Please design the visible top plate that clamps a toy drone's foam body down onto its chassis. Datum: the tops of four chassis posts, centred between them, mm.

The posts are 3 in diameter at (±9, ±22) and take 1.4 × 5 tapping screws from above, heads 2.7 × 1.15. The foam has a recess of 24.1 × 49.5, arched across at about R100, with its bed cresting 2.6 above the datum. An island of foam, 13.3 × 31.5, rises in the middle and should stay visible. The foam is open round the posts to 4.8, and has free wells of 3 at (0, ±20).

When a child lifts the toy by its wings, 42 g hangs from this plate; allow 4 N for rough handling. Customers look straight at it, so no moulding scars on top or round the edge. We build 200,000 a year.

A frame fits the recess: 23.6 × 49 outside, 13.8 × 32 inside, with 0.25 of play to the foam all round. ABS is stiffer than PP, which helps a frame only 1 thick, and it moulds with a good face.

The top follows the R100 arch and crests at 3.4, so the underside lies at 2.4 and presses 0.2 into the foam. Four bosses come down onto the posts and stop the plate there, so the screws can't crush the foam further. Each boss has a cupped end that reaches 0.6 past the post's top and centres the plate while the screws start. Under each head 1.2 of plastic remains, and the heads sink below the surface.

To keep the face and rim clean, I gate the moulding from underneath, on a 1.1 stub at y −20. It hangs in one of the foam's wells and needs no trimming flush.

The part in build123d (millimetres):

```python
"""Cover."""

import math
from build123d import *

DRAFT = 0.6
CLEAR_D = 1.6
COVER_W, COVER_L, COVER_R, COVER_T, COVER_TOP, COVER_ARCH_R = 23.6, 49, 2.2, 1, 3.4, 100
WINDOW_W, WINDOW_L, WINDOW_R = 13.8, 32, 3
POSTS = [(x, y) for y in (22, -22) for x in (-9, 9)]
COVER_BOSS_D, COVER_SEAT, COVER_SINK_D, COVER_PILOT = 4.8, 1.2, 3, 0.6
GATE_Y = 20
GATE_STUB_D = 1.1
POST_D = 3


def lean(height, angle=DRAFT):
    return abs(height) * math.tan(math.radians(angle))


def pin(tip_d, root, tip, angle=DRAFT):
    """A round boss or core pin between two levels, with the size of its tip."""
    radii = (tip_d / 2 + lean(tip - root, angle), tip_d / 2)[:: 1 if tip > root else -1]
    return Solid.make_cone(*radii, abs(tip - root), Plane.XY.offset(min(root, tip)))


def arch(top):
    """All that lies under the cover's curve when its crest is at that level."""
    return Solid.make_cylinder(COVER_ARCH_R, 2 * COVER_L, Plane((0, -COVER_L, top - COVER_ARCH_R), z_dir=(0, 1, 0)))


with BuildPart() as cover:
    with BuildSketch():
        RectangleRounded(COVER_W, COVER_L, COVER_R)
        RectangleRounded(WINDOW_W, WINDOW_L, WINDOW_R, mode=Mode.SUBTRACT)
    extrude(amount=COVER_TOP + 1)
    add(arch(COVER_TOP), mode=Mode.INTERSECT)
    fillet(cover.faces().filter_by(GeomType.CYLINDER).sort_by(SortBy.AREA)[-1].edges(), 0.3)
    add(arch(COVER_TOP - COVER_T), mode=Mode.SUBTRACT)
    with BuildPart():
        with Locations(*POSTS):
            add(pin(COVER_BOSS_D - 0.1, COVER_TOP, -COVER_PILOT))
        with Locations((0, -GATE_Y)):
            add(pin(GATE_STUB_D, COVER_TOP, -COVER_PILOT))
        add(arch(COVER_TOP - COVER_T / 2), mode=Mode.INTERSECT)
    with Locations(*POSTS):
        add(pin(COVER_SINK_D, COVER_TOP, COVER_SEAT), mode=Mode.SUBTRACT)
        add(pin(POST_D + 0.1, -COVER_PILOT, 0, 10), mode=Mode.SUBTRACT)
        Cylinder(CLEAR_D / 2, 2 * COVER_TOP, mode=Mode.SUBTRACT)

result = cover.part
```
